Inside a keyless drill chuck, this screw pushes three jaws forward and pulls them back. The datum is the front face of its nut, where the piece stops when the chuck is open. The nut is Tr10 x 2 left-hand and 13 mm long, its mouth chamfered 1.3 mm deep to 10.6 mm across; behind it is an 11 mm bore, and an arbor ends 28.9 mm behind the datum. Ahead lies a 21 mm bore, 27.1 mm deep and narrowing over its last 1.5 mm, in which the piece travels 17.2 mm. With the chuck open, the jaws' flat rear ends stand 5.5 mm ahead of the datum, at 120 degrees. Each ends in a T-head 5.9 mm wide and 1.9 thick, on a neck 3.8 wide and 2.5 long, and slides inward from 6.7 mm off the axis almost to the centre. Jaw thrust reaches 14 kN, drill feed 2.5, torque 11 N m. Plan for 5,000 a year, lightly oiled.

Jaw thrust and feed, 16.5 kN through a 10 mm screw, decide the material: 42CrMo4, turned and threaded from bar, then hardened. The thinnest place is the 7.4 mm run-out groove under the head, at 16,500 / 43 = 384 MPa, or about 450 with torsion. Its ends are rounded to 1.5 mm.

The stem is 28 mm long. After 17.2 mm of travel 10.8 mm still lies in the nut, and when open its tail clears the arbor by 0.9 mm.

The head is 20.94 mm across, with 0.06 mm of play in the bore, and 9 mm thick. Three T-slots, drilled and milled, open outward so the jaws enter from the side. They have 4 mm throats between 1.5 mm lips, which pull the jaws back. The slots' sides are round, so no sharp corner carries the thrust, and the wheel can grind the bearing floor through the throat. Under that floor 5.5 mm of steel remains.

The part in build123d (millimetres):

```python
"""Spindle, built along +z from the stem's tail toward the jaws; with the chuck open, the nut's front face lies at z = 28."""

from math import radians, tan
from build123d import *

EDGE = 0.4
SCREW_D = 10
LEAD = 2
FLANK = 15
SCREW_CHAMFER = 1.3
SCREW_ROOT_D, SCREW_ROOT_W, SCREW_TURNS = 7.5, 0.65, 14
STEM_L, RUNOUT_D, RUNOUT_W, RUNOUT_R = 28, SCREW_D - 2 * SCREW_CHAMFER, 3, 1.5
GUIDE_BORE_D, HEAD_PLAY = 21, 0.06  # the head runs in the jaw guide's bore
HEAD_D, HEAD_T, HEAD_CHAMFER = GUIDE_BORE_D - HEAD_PLAY, 9, 1
TEE_W, TEE_T, THROAT_W, LIP_T = 5.8, 2, 4, 1.5
TEE_SIDE_D, TEE_SIDE_Z, TEE_SIDE_FROM = 2.5, 0.8, 1  # round sides: no corner carries the thrust, and the floor is ground through the throat
SCREW_THREAD_Z = STEM_L - (SCREW_TURNS + 1) * LEAD
SPINDLE_L = STEM_L + HEAD_T
JAWS = 3
JAW_ANGLES = [k * 360 / JAWS for k in range(JAWS)]


def half_section(*points):
    """A turned piece's half section, through (diameter, z) points."""
    return Face(Wire.make_polygon([(d / 2, z) for d, z in points]))


def corners(sketch, *points):
    """A half section's vertices at (diameter, z) points."""
    return [sketch.vertices().sort_by_distance((d / 2, z))[0] for d, z in points]


def screw_groove(root_d, root_w, mouth_d, start, turns):
    """The turns of a left-hand trapezoidal groove whose middle crosses +x at z = start."""
    mouth_w = root_w + abs(mouth_d - root_d) * tan(radians(FLANK))
    with BuildPart(mode=Mode.PRIVATE) as turn:
        with BuildLine() as path:
            Helix(LEAD, LEAD, root_d / 2, lefthand=True)
        with BuildSketch(Plane.XZ):
            Polygon((root_d / 2, -root_w / 2), (mouth_d / 2, -mouth_w / 2), (mouth_d / 2, mouth_w / 2), (root_d / 2, root_w / 2), align=None)
        sweep(path=path.line, is_frenet=True)
    return [Pos(0, 0, start + k * LEAD) * turn.part for k in range(turns)]


thread_end, lip = STEM_L - RUNOUT_W, SPINDLE_L - LIP_T
with BuildPart() as spindle:
    with BuildSketch(Plane.XZ) as half:
        add(half_section((0, 0), (SCREW_D, 0), (SCREW_D, thread_end - SCREW_CHAMFER), (RUNOUT_D, thread_end),
                         (RUNOUT_D, STEM_L), (HEAD_D, STEM_L), (HEAD_D, SPINDLE_L), (0, SPINDLE_L)))
        fillet(corners(half, (RUNOUT_D, thread_end), (RUNOUT_D, STEM_L)), RUNOUT_R)
        chamfer(corners(half, (SCREW_D, 0)), SCREW_CHAMFER)
        chamfer(corners(half, (HEAD_D, STEM_L)), EDGE)
        chamfer(corners(half, (HEAD_D, SPINDLE_L)), HEAD_CHAMFER)
    revolve(axis=Axis.Z)
    for turn in screw_groove(SCREW_ROOT_D, SCREW_ROOT_W, SCREW_D + EDGE, SCREW_THREAD_Z, SCREW_TURNS):
        add(turn, mode=Mode.SUBTRACT)
    for width, height in ((THROAT_W, LIP_T), (TEE_W, -TEE_T)):  # three T-slots that meet at the axis
        with BuildSketch(Plane.XY.offset(lip)):
            with PolarLocations(HEAD_D / 2, JAWS):
                Rectangle(HEAD_D, width)
        extrude(amount=height, mode=Mode.SUBTRACT)
    for angle in JAW_ANGLES:
        with BuildSketch(Plane.YZ.rotated((0, 0, angle)).offset(TEE_SIDE_FROM)):
            with Locations((0, lip - TEE_T + TEE_SIDE_Z)), GridLocations(TEE_W, 0, 2, 1):
                Circle(TEE_SIDE_D / 2)
        extrude(amount=HEAD_D / 2, mode=Mode.SUBTRACT)

result = spindle.part
```
